Job: hold the front of a small motor at the end of a toy quadcopter's arm. Origin on the motor's axis at its front face, z up, x outboard; sizes in mm.

- Motor: can 7.0 x 20, with a 2.5 nose 0.5 high. It goes in from below, gives off about 0.9 W and needs air.
- Propeller: hub 3.6 across, underside at z 1.1.
- Arm: tube 2.5 square, bore 1.5, axis at z -5.9, end at x -6, level 1.3 cross hole at x -9.2. It must have no play and not pull out.
- Two 0.6 leads rise along the can's inboard side and enter the tube.
- A lower holder surrounds the can up to z -10.9. It has two collars, undersides at z -12.25, inner faces at y ±4.72, open over a width of 4.96. It must catch here and pull off by hand.
- Landing pushes the motor up with 8 N.
- 200,000 a year.

PA6 suits a piece that has to spring at its catches and sit on a warm motor. Injection moulding forms it with three slides, for the motor's bore, the arm's socket and the shallow recess on top.

The motor's bore is 7.12 mm, with four ribs standing on a 6.91 mm circle that grip the can. A 0.6 mm lip above takes the thrust and the landing: 8 N over its root, 22.4 x 0.6 mm, is 0.6 MPa. Three slots on each side let air onto the can.

The arm's socket is 6.6 mm deep and 2.6 mm square. Ribs at 2.42 mm crush on the 2.5 mm tube and take out the play. A 1.2 mm screw in a side boss seats on its head with its tip in the cross hole, 0.1 mm short of the bore, so it pins the tube without touching the leads. A channel in the inboard spine brings the leads to the tube.

Two tabs reach down with barbs 0.5 mm proud. The barbs slope on top, so a firm pull frees the lower holder.

The part in CadQuery (millimetres):

```python
"""Upper cage. Here z is measured from the ground, so the motor's front face, the brief's z 0, is at 29.2."""

import math
import cadquery as cq

BOOM_Z = 23.3
LEAD_IN = 0.3
BOOM_BORE = 1.5
BOOM_HOLE_AT = 3.2
BOOM_END = 6  # from the motor's axis
MOTOR_D = 7
MOTOR_Z = 29.2
CAGE_R, CAGE_BORE, ROOT_R = 4.6, 7.12, 0.4
GRIP_D, GRIP_R, GRIP_ANGLE, GRIP_L, GRIP_LEAD = 6.91, 0.4, 28, 5.8, 1.2  # four ribs grip the can, in a seat without draft
SPINE_W, SPINE_OUT = 4.3, 5.7
SLOT_H, SLOT_PITCH = 1.6, 2.9
UPPER_Z0, UPPER_Z1, UPPER_SLOT_Z = 19.8, 30, 22
LIP_D, LIP_Z, LIP_RECESS_D = 3.8, 29.8, 7
SOCKET_W, SOCKET_H, SOCKET_ROOT, SOCKET_END = 4.9, 4.8, 3.6, 12.6
SOCKET_BORE, SOCKET_GRIP, SOCKET_RIB_R, SOCKET_RIB_PITCH = 2.6, 2.42, 0.25, 1.5  # eight ribs crush on the boom and leave it no play
POD_BOSS_X, POD_BOSS_D, POD_BOSS_OUT, POD_BOSS_SEAT, POD_BOSS_RECESS = BOOM_END + BOOM_HOLE_AT, 3.5, 3.9, 3.35, 2.2
TAB_W = 4.6
TAB_Z = 15.6
TAB_PAD_H = 1.2
TAB_ROOT_Y, TAB_TIP_Y, TAB_RELIEF = 3.95, 4.1, 0.25  # the inner face leaves room to press the barb clear
BARB_H, BARB_Z, BARB_LAND, BARB_SLOPE = 0.5, 16.5, 0.2, 40
LEAD_WAY_W, LEAD_WAY_OUT = 1.5, 5  # channel for the motor's leads
PILOT_12 = 1


def cage_slots(first_z, count):
    """Cooling slots on both flanks, from spine to spine."""
    width, height, depth = 2 * CAGE_R, SLOT_H - 0.1, 3
    flare = 2 * depth * math.tan(math.radians(2))
    slot = (
        cq.Workplane("XZ", origin=(0, -SPINE_W / 2, first_z))
        .rect(width, height)
        .workplane(offset=depth)
        .rect(width + flare, height + flare)
        .loft()
    )
    pair = slot.union(slot.mirror("XZ"))
    slots = pair
    for k in range(1, count):
        slots = slots.union(pair.translate((0, 0, k * SLOT_PITCH)))
    return slots


POD_MOUTH = cq.Plane((-SOCKET_END, 0, BOOM_Z), (0, 0, 1), (-1, 0, 0))


def grip_ribs(seat):
    """Four ribs behind the spines, standing on this plane, each with a lead-in."""
    rib = (
        cq.Workplane("XZ")
        .polyline([(0, 0), (GRIP_R, 0), (GRIP_R, GRIP_L), (GRIP_R / 4, GRIP_L + GRIP_LEAD), (0, GRIP_L + GRIP_LEAD)])
        .close()
        .revolve(360, (0, 0, 0), (0, 1, 0))
        .val()
    )
    r = GRIP_D / 2 + GRIP_R
    angles = [math.radians(spine + side * GRIP_ANGLE) for spine in (0, 180) for side in (1, -1)]
    return (
        cq.Workplane(seat)
        .pushPoints([(r * math.cos(a), r * math.sin(a)) for a in angles])
        .eachpoint(lambda loc: rib.moved(loc), True)
    )


def upper_cage_bore():
    """Room for the motor and its leads, open downward, and for the tabs to spring into."""
    mouth = CAGE_BORE / 2 + LEAD_IN
    room = (
        cq.Workplane("XZ")
        .polyline([
            (0, TAB_Z - 1), (mouth, TAB_Z - 1), (mouth, UPPER_Z0), (CAGE_BORE / 2 + 0.03, UPPER_Z0 + 2 * LEAD_IN),
            (CAGE_BORE / 2, MOTOR_Z - GRIP_L - 0.2), (CAGE_BORE / 2, MOTOR_Z), (LIP_D / 2, MOTOR_Z), (LIP_D / 2, LIP_Z), (0, LIP_Z),
        ])
        .close()
        .revolve(360, (0, 0, 0), (0, 1, 0))
        .cut(grip_ribs(cq.Plane((0, 0, MOTOR_Z), (1, 0, 0), (0, 0, -1))))
    )
    lead_way = cq.Workplane("XY", origin=(-LEAD_WAY_OUT, 0, TAB_Z - 1)).box(
        LEAD_WAY_OUT, LEAD_WAY_W, BOOM_Z + BOOM_BORE / 2 - TAB_Z + 1, centered=(False, True, False)
    )
    flank = [(TAB_ROOT_Y, UPPER_Z0), (TAB_TIP_Y, TAB_Z + TAB_RELIEF), (TAB_TIP_Y + TAB_RELIEF, TAB_Z), (TAB_TIP_Y + TAB_RELIEF, TAB_Z - 1)]
    tab_room = (
        cq.Workplane("YZ")
        .polyline(flank + [(-y, z) for y, z in flank[::-1]])
        .close()
        .extrude(TAB_W / 2, both=True)
    )
    return room.union(lead_way).union(tab_room)


def upper_cage_socket():
    """Room for the boom, with its lead-in and crush ribs, and the window through which the leads enter it."""
    depth, lead = SOCKET_END - BOOM_END, 3 * LEAD_IN
    flared = SOCKET_BORE + 2 * LEAD_IN * math.tan(math.radians(30))
    bore = cq.Workplane(POD_MOUTH).rect(SOCKET_BORE, SOCKET_BORE).extrude(-depth)
    lead_in = (
        cq.Workplane(POD_MOUTH)
        .workplane(offset=-LEAD_IN)
        .rect(SOCKET_BORE, SOCKET_BORE)
        .workplane(offset=LEAD_IN)
        .rect(flared, flared)
        .loft()
    )
    rib = (
        cq.Workplane("XZ")
        .polyline([
            (0, lead - depth), (SOCKET_RIB_R, lead - depth), (SOCKET_RIB_R, 0),
            (SOCKET_RIB_R / 2, lead - LEAD_IN), (0, lead - LEAD_IN),
        ])
        .close()
        .revolve(360, (0, 0, 0), (0, 1, 0))
        .val()
    )
    out, along = SOCKET_GRIP / 2 + SOCKET_RIB_R, SOCKET_RIB_PITCH / 2
    points = [(i * out, j * along) for i in (1, -1) for j in (1, -1)]
    ribs = (
        cq.Workplane(POD_MOUTH)
        .workplane(offset=-lead)
        .pushPoints(points + [(y, x) for x, y in points])
        .eachpoint(lambda loc: rib.moved(loc), True)
    )
    window = cq.Workplane(POD_MOUTH).rect(BOOM_BORE, LEAD_WAY_W).extrude(LEAD_WAY_OUT - SOCKET_END)
    return bore.union(lead_in).cut(ribs).union(window)


def make_upper_cage():
    cage = cq.Workplane("XY", origin=(0, 0, UPPER_Z0)).circle(CAGE_R).extrude(UPPER_Z1 - UPPER_Z0)
    # spines
    spines = (
        cq.Workplane("XY", origin=(0, 0, (UPPER_Z0 + UPPER_Z1) / 2))
        .box(2 * SPINE_OUT, SPINE_W, UPPER_Z1 - UPPER_Z0)
        .edges("|Y")
        .fillet(0.4)
    )
    cage = cage.union(spines).cut(cage_slots(UPPER_SLOT_Z, 3))
    cage = cage.cut(cq.Workplane("XY", origin=(0, 0, LIP_Z)).circle(LIP_RECESS_D / 2).extrude(UPPER_Z1 - LIP_Z))
    # boom socket, whose cheeks stand proud of the spine
    cage = cage.union(cq.Workplane(POD_MOUTH).rect(SOCKET_H, SPINE_W).extrude(SPINE_OUT - SOCKET_END - 0.5))
    root = cq.selectors.BoxSelector(
        (-SPINE_OUT - 0.01, -SPINE_W, BOOM_Z - SOCKET_H / 2 - 0.01),
        (-SPINE_OUT + 0.01, SPINE_W, BOOM_Z + SOCKET_H / 2 + 0.01),
    )
    cage = cage.edges("|Y").edges(root).fillet(ROOT_R)
    cage = cage.union(cq.Workplane(POD_MOUTH).rect(SOCKET_H, SOCKET_W).extrude(SOCKET_ROOT - SOCKET_END))
    # boss of the screw that pins the boom: its head seats with its tip in the cross hole, short of the bore
    boss = cq.Workplane(cq.Plane((-POD_BOSS_X, 0, BOOM_Z), (1, 0, 0), (0, -1, 0)))
    cage = (
        cage.union(boss.circle(POD_BOSS_D / 2).extrude(POD_BOSS_OUT))
        .copyWorkplane(boss.workplane(offset=POD_BOSS_OUT))
        .cboreHole(PILOT_12, POD_BOSS_RECESS, POD_BOSS_OUT - POD_BOSS_SEAT, POD_BOSS_OUT)
    )
    # two flat tabs with barbs, which catch under the lower cage's collars
    barb, back, pad = CAGE_R + BARB_H, BARB_Z + BARB_H * math.tan(math.radians(BARB_SLOPE)), UPPER_Z0 + TAB_PAD_H
    tab = (
        cq.Workplane("YZ")
        .polyline([
            (MOTOR_D / 2, TAB_Z), (CAGE_R, TAB_Z), (barb, BARB_Z - BARB_LAND), (barb, BARB_Z), (CAGE_R, back),
            (CAGE_R, pad), (MOTOR_D / 2, pad),
        ])
        .close()
        .extrude(TAB_W / 2, both=True)
    )
    cage = cage.union(tab).union(tab.mirror("XZ"))
    return cage.cut(upper_cage_bore()).cut(upper_cage_socket())


result = make_upper_cage()
```
